A plotter's arm slides on two rods through four ball bushes, and this cover holds the bushes down. From its centre they lie along Y at (±21, ±31), each 15 mm in diameter and 24 long, with the axis 5.5 mm below the cover's underside. Each pushes up with 140 N, and sideways with up to 77 N. Four spacers with 4.47 mm spigots, 1.6 mm long and tapped M3, meet the underside at (±36.5, ±46.5) and must hold the arm's direction. Their shoulders stand 0.4 mm below it until screws draw the cover down onto them; the spring of the cover, and of the tray under the spacers, makes the 140 N. A belt leaves at both sides, its upper edge 10 mm below the underside. Two light cable strips, pulling with 0.3 N at most, are screwed on beside the bushes. The cover also takes the end stops' contact on all four sides. One per machine, 1,000 a year.

Four upward loads of 140 N on a light moving piece suggest folded sheet: 2 mm 5052, 87 x 107 mm. The two long sides fold down into lips, 10 mm high overall. They stiffen the plate along the arm, give the side stops a broad face, and end 2 mm above the belt.

Each bush rises 2 mm into a window of 10.2 x 25 mm, whose long edges centre it and hold it sideways. These edges are milled after folding. The spigots' holes are 4.5 mm H7, as their play sets how square the arm stands. They end only 0.75 mm from the bends, which would pull them out of round, so they too are finished after folding, in the same setting as the windows.

M3 holes are tapped straight into the sheet for the cable strips, four round each window at 16.8 x 10.6 mm. Two millimetres give only four threads, which is ample for 0.3 N. The strips use four of the sixteen holes.

The part in FreeCAD (millimetres):

```python
"""Carriage top. Its underside is z = 0."""

import math
import FreeCAD as App
import Part
from FreeCAD import Vector

Y_ROD_X = 21
Y_BUSH_Y = 31
CARRIAGE_W, CARRIAGE_L, CARRIAGE_T, CARRIAGE_LIP = 87, 107, 2, 10
SPIGOT_SEAT = 4.5
CORNER_X, CORNER_Y = 36.5, 46.5
WINDOW_W, WINDOW_L, WINDOW_R = 10.2, 25, 0.8  # a bush sinks 2 into its window
TAB_HOLES = (16.8, 10.6)  # M3, round each window of the top; the sheet gives only four threads, which bear 1.9 kN; a strip pulls with 0.3 N at most
SIDES = (-1, 1)


def grid(x, y):
    """Four points, x and y to each side of the middle."""
    return [(i * x, j * y) for j in SIDES for i in SIDES]


def channel(width, lip, t, length):
    """A U of bent sheet that opens to -z, its floor's inside on z = 0; the inner radius is t."""
    y = -length / 2
    bend_x, bend_z = width / 2 - 2 * t, -t
    low = t - lip
    edges = []
    for r, next_r, i in ((2 * t, t, -1), (t, 2 * t, 1)):
        d = r * math.sqrt(0.5)
        foot, far_foot = [Vector(k * (bend_x + r), y, low) for k in (i, -i)]
        side, far_side = [Vector(k * (bend_x + r), y, bend_z) for k in (i, -i)]
        middle, far_middle = [Vector(k * (bend_x + d), y, bend_z + d) for k in (i, -i)]
        floor, far_floor = [Vector(k * bend_x, y, bend_z + r) for k in (i, -i)]
        next_foot = Vector(-i * (bend_x + next_r), y, low)
        edges += [
            Part.LineSegment(foot, side).toShape(),
            Part.Arc(side, middle, floor).toShape(),
            Part.LineSegment(floor, far_floor).toShape(),
            Part.Arc(far_floor, far_middle, far_side).toShape(),
            Part.LineSegment(far_side, far_foot).toShape(),
            Part.LineSegment(far_foot, next_foot).toShape(),
        ]
    return Part.Face(Part.Wire(edges)).extrude(Vector(0, length, 0))


Y_BUSHES = grid(Y_ROD_X, Y_BUSH_Y)
CORNERS = grid(CORNER_X, CORNER_Y)
TOP_TAPS = [(x + u, y + v) for x, y in Y_BUSHES for u, v in grid(TAB_HOLES[0] / 2, TAB_HOLES[1] / 2)]


def windows(places):
    box = Part.makeBox(WINDOW_W, WINDOW_L, CARRIAGE_T, Vector(-WINDOW_W / 2, -WINDOW_L / 2, 0))
    box = box.makeFillet(WINDOW_R, [e for e in box.Edges if e.BoundBox.ZLength > CARRIAGE_T / 2])
    return [box.translated(Vector(x, y, 0)) for x, y in places]


top = channel(CARRIAGE_W, CARRIAGE_LIP, CARRIAGE_T, CARRIAGE_L)
cuts = windows(Y_BUSHES)
cuts += [Part.makeCylinder(SPIGOT_SEAT / 2, CARRIAGE_T, Vector(x, y, 0)) for x, y in CORNERS]
cuts += [Part.makeCylinder(3 / 2, CARRIAGE_T, Vector(x, y, 0)) for x, y in TOP_TAPS]
top = top.cut(cuts)

result = top
Part.show(result)
```
